A three-jaw chuck is tightened by a 17 mm square key in any of three bevel pinions, each of which turns a 70-tooth scroll seven times slower; 450 a year. Distances run outward from the chuck's axis, which the pinion's axis meets at a right angle: the scroll's teeth lie between 98 and 122.5 mm, with a module of 3.5 at the outer end; the body offers an 18 mm bore from 73 to 88 mm and a 45 mm bore from 155 mm to its rim at 190.5 mm, where it goes in; a 7 mm screw tip at 173 mm, 4 mm into the larger bore, must keep it in; and a cover stands 24 mm from the pinion's axis, but 11 mm between 88 and 97 mm and 16 mm between 130 and 155 mm. The key gives up to 200 N m, with grease at the teeth and coolant and chips at the socket.

At the middle of the teeth the pitch radius is 15.75 mm, so the key's 200 N m becomes 200 / 0.01575 = 12.7 kN on them. Their contact stress, estimated at 1,940 MPa and still to be tested, calls for a hard surface on a tough core. I turn the pinion from 16MnCr5, broach the socket, mill the teeth, case harden it to 58 HRC and grind the journals.

Ten teeth give the ratio of seven. They are shifted outward by 0.35 of the module, which thickens their roots, and at 44.45 mm across the tips they still pass through the 45 mm bore. Journals on both sides of the teeth keep the pinion from bending out of mesh.

The neck is 28 mm thick: it clears the cover by 2 mm and sees 46 MPa in torsion. A 7.2 mm groove takes the screw's tip and leaves 6 mm of steel outside the socket's corners. Below the 17 mm square, a round hole goes 4 mm deeper, as room for chips.

The model, in CadQuery:

```python
"""Pinion."""

from math import acos, asin, cos, degrees, pi, radians, sin, sqrt, tan
import cadquery as cq

FIT = 0.05
GROOVE_W = 7.2
GROOVE_DEPTH = 4.5
BEVEL_M, PINION_TEETH, SCROLL_TEETH, BEVEL_SHIFT, BEVEL_PLAY, BEVEL_IN = 3.5, 10, 70, 0.35, 0.25, 98
BEVEL_OUT = BEVEL_M * SCROLL_TEETH / 2
PINION_D = 45
PINION_END = 189
PILOT_D, PILOT_R, PINION_NECK_D, PINION_HEAD_R, PINION_GROOVE_R = 18, 74, 28, 158, 173
SQUARE, SQUARE_DEPTH, SQUARE_MOUTH, CHIP_ROOM = 17, 20, 26, 4


def polar(r, angle):
    return r * cos(radians(angle)), r * sin(radians(angle))


def stepped(start, *steps):
    """The half section of a shaft from its steps, (diameter, z of its end)."""
    section = [(0, start)]
    for d, end in steps:
        section += [(d / 2, section[-1][1]), (d / 2, end)]
    return section + [(0, section[-1][1])]


def gear_section(z, module, teeth, backlash, shift=0):
    """20 degree involute teeth, one of them on +x, as a wire at height z."""
    pitch, angle = module * teeth / 2, radians(20)
    base, root, tip = pitch * cos(angle), pitch + module * (shift - 1.25), pitch + module * (shift + 1)
    half = (module * (pi / 2 + 2 * shift * tan(angle)) - backlash) / (2 * pitch) + tan(angle) - angle
    radii = [base + (tip - base) * (k / 4) ** 2 for k in range(5)]
    flank = [(r, degrees(half - tan(acos(base / r)) + acos(base / r))) for r in radii]

    # root fillets, between the radial foot of a tooth and the root circle
    fillet = 0.3 * module
    foot = sqrt((root + fillet) ** 2 - fillet ** 2)
    lean = degrees(asin(fillet / (root + fillet)))
    side, step = flank[0][1], 360 / teeth

    section = cq.Workplane("XY", origin=(0, 0, z)).moveTo(*polar(base, -side))
    for i in range(teeth):
        mid = i * step
        following = mid + step - side
        section = (
            section
            .spline([polar(r, mid - a) for r, a in flank[1:]], includeCurrent=True)
            .lineTo(*polar(tip, mid + flank[-1][1]))
            .spline([polar(r, mid + a) for r, a in flank[-2::-1]], includeCurrent=True)
            .lineTo(*polar(foot, mid + side))
            .tangentArcPoint(polar(root, mid + side + lean), relative=False)
            .threePointArc(polar(root, mid + step / 2), polar(root, following - lean))
            .tangentArcPoint(polar(foot, following), relative=False)
            .lineTo(*polar(base, following))
        )
    return section.close().val()


def pinion_blank():
    """z runs outward from the apex of the pitch cones."""
    pilot, head = PILOT_D - FIT, PINION_D - FIT
    section = stepped(PILOT_R, (pilot, BEVEL_OUT), (PINION_NECK_D, PINION_HEAD_R), (head, PINION_GROOVE_R - GROOVE_W / 2),
                      (PINION_D - 2 * GROOVE_DEPTH, PINION_GROOVE_R + GROOVE_W / 2), (head, PINION_END))
    return (
        cq.Workplane("XZ")
        .polyline(section).close()
        .revolve(360, (0, 0, 0), (0, 1, 0))
        .faces("<Z or >Z").edges().chamfer(1)
    )


teeth = cq.Solid.makeLoft(
    [gear_section(z, 2 * z / SCROLL_TEETH, PINION_TEETH, BEVEL_PLAY * z / BEVEL_OUT, BEVEL_SHIFT)
     for z in (BEVEL_IN, BEVEL_OUT)],
    True,
)

result = (
    pinion_blank()
    .union(cq.Workplane(obj=teeth))
    .faces(">Z").workplane().rect(SQUARE, SQUARE).cutBlind(-SQUARE_DEPTH)
    .faces(">Z").workplane().hole(SQUARE_MOUTH, 1)
    .faces(">Z").workplane().hole(SQUARE + 0.5, SQUARE_DEPTH + CHIP_ROOM)
)
```
